- Backs the joint that holds a welding-wire spool's axle on its upright steel post.
- Datum: the axle's centre on the post's free face.
- The post is 8 mm thick and ends there in a disc of 104 mm. Behind it lie a 4 mm steel arm and the axle's tapped flange.
- Four M8 screws at (±27, ±27), on axes turned 37° from level and upright, pass through this part, post and arm into the flange. Their heads, 13 mm across, bear on this part.
- Load: a 15 kg spool, its centre 83 mm from the datum face; count double for the arm's swings.
- Indoors, with dust and spatter.
- 400 a year.

The spool pulls with 15 × 9.81 × 0.083 = 12 N m, or 24 when the arm swings. As the square of screws stands turned by 37°, one lies 38 mm above the axle's centre, one 38 mm below, and the other two only 5 mm off its level. The top one takes the most, 24 × 0.038 / (2 × 0.038² + 2 × 0.005²) = 310 N, so strength isn't in question. What the plate does is spread four screw heads over the end of the post, so that the stack is clamped as one.

I make it a 112 mm square, which covers the post's 104 mm disc, from 6 mm mild steel. That is thicker than the load asks. It is laser cut with four 9 mm holes for the M8 screws, 3 mm corners and a 14 mm hole in the centre. It needs no machining, and powder coat keeps rust off.

The model, in CadQuery:

```python
"""Spool hub plate, drawn where it stands on the robot.

The brief's datum lies at (-128, 166, 488). The plate is 6 thick from there toward -y, and is turned 143 degrees about the axle.
"""

import cadquery as cq

METRIC = {8: (1.25, 9, 15, 13, 6)}

SPOOL_AT, SPOOL_ANGLE, SPOOL_FACE = (-128, 488), 143, 166
SPOOL_HUB = 112
SPOOL_HUB_THICK = 6
SPOOL_PLANE = cq.Plane.XZ(origin=(SPOOL_AT[0], SPOOL_FACE, SPOOL_AT[1])).rotated((0, 0, SPOOL_ANGLE))

result = (
    cq.Workplane(SPOOL_PLANE)
    .rect(SPOOL_HUB, SPOOL_HUB)
    .extrude(SPOOL_HUB_THICK)
    .edges("|Y")
    .fillet(3)
    .rarray(54, 54, 2, 2)
    .circle(METRIC[8][1] / 2)
    .cutBlind(SPOOL_HUB_THICK)
    .pushPoints([(0, 0)])
    .circle(14 / 2)
    .cutBlind(SPOOL_HUB_THICK)
)
```
